- Encloses half of a dry electronics pod at 300 m, 30 bar outside.
- Datum: the shoulder of the pod's central ring, with z outward.
- Ring and lid: each enters one end with a spigot 26 mm long, 167.3 mm across for the first 9.5 mm and then 165.9. Two O-rings of 3 mm cord sit 15 and 21 mm from the shoulder and stand out to 167.3 mm.
- Both have four M4 threads, 6 mm from the shoulder, at 45°, 135°, 225° and 315°.
- Inside, a tray reaches z = 163. The lid's inner face lies 2 mm inside the tube's end.
- Outside, a plastic clamp 25 mm wide and 175 mm in bore grips it round z = 97.5, and must stop it sliding.
- The lid's head is 12 mm thick. A frame plate stands at z = 212, and the lid must draw straight out.
- 40 a year.

Pressure from outside, two sealed ends and a round clamp make this a turned piece. It starts as 6061 tube, 177.8 mm outside and 165.1 inside, so little metal is cut, and it is painted.

The length follows from the neighbours. The tray and the lid's face need more than 165 mm. The lid's head and spigot take 38 of the 212 mm, so 174 is the most. I take 170.

Each end is bored to 166 mm for the O-rings. The mouth is wider, 167.4 mm, so the rings slip past the screw holes without touching them and are squeezed only beyond.

The clamp sits in a waist 175 mm across and 25.6 mm long, whose shoulders stop the tube from sliding. The wall is thinnest there, 4.95 mm, and carries 3.0 × 87.5 / 4.95 = 53 MPa. Both ends are alike, but the waist lies 12.5 mm off the middle, so the tube fits only one way round.

The model, in OpenSCAD:

```openscad
// Pod tube.

$fn = 96;
eps = 0.01;

CLEAR_M4 = 4.5;

PLATE = 25;
POD_D = 177.8;
POD_BORE = 165.1;
POD_SEAT = 166;
RING_HALF = 45;
SPIGOT = 26;
TUBE_L = 170;                   // leaves 30 between the lid's head and the frame plate, so that the lid's spigot of 26 draws out
POD_SCREW_Z = 6;
POD_SCREWS = [45, 135, 225, 315];
POD_SCREW_DEPTH = 7;
POD_MOUTH = 167.4;              // each mouth is wider than the O-rings, so they pass its screw holes untouched
POD_LAND = 9.5;
MOUTH_CHAMFER = 1;
CRADLE_X = 130;
WAIST_D = 175;
WAIST = pm(PLATE / 2 + 0.3, CRADLE_X + PLATE / 2 - RING_HALF);

// Profiles are lists of [diameter, z].
TUBE_END = [
    [POD_BORE, SPIGOT + 2],
    [POD_SEAT, SPIGOT + 2],
    [POD_SEAT, POD_LAND + 2.5],
    [POD_MOUTH, POD_LAND + 0.3],
    [POD_MOUTH, MOUTH_CHAMFER],
    [POD_MOUTH + 2 * MOUTH_CHAMFER, 0]
];
POD_TUBE = concat(
    [
        [POD_D, 0],
        [POD_D, WAIST[0]],
        [WAIST_D, WAIST[0]],
        [WAIST_D, WAIST[1]],
        [POD_D, WAIST[1]],
        [POD_D, TUBE_L]
    ],
    [for (i = [len(TUBE_END) - 1 : -1 : 0]) [TUBE_END[i][0], TUBE_L - TUBE_END[i][1]]],
    TUBE_END
);

function pm(v, about = 0) = [about - v, about + v];

// A turned piece, from its profile of diameters.
module turned(profile) {
    rotate_extrude($fn = 360)
        polygon([for (p = profile) [p[0] / 2, p[1]]]);
}

// A hole drilled inward from a cylinder of radius r.
module radial_hole(r, angle, z, d, depth) {
    rotate([0, 0, angle])
        translate([r - depth, 0, z])
            rotate([0, 90, 0])
                cylinder(d = d, h = depth + eps);
}

difference() {
    turned(POD_TUBE);
    for (a = POD_SCREWS, z = [POD_SCREW_Z, TUBE_L - POD_SCREW_Z])
        radial_hole(POD_D / 2, a, z, CLEAR_M4, POD_SCREW_DEPTH);
}
```
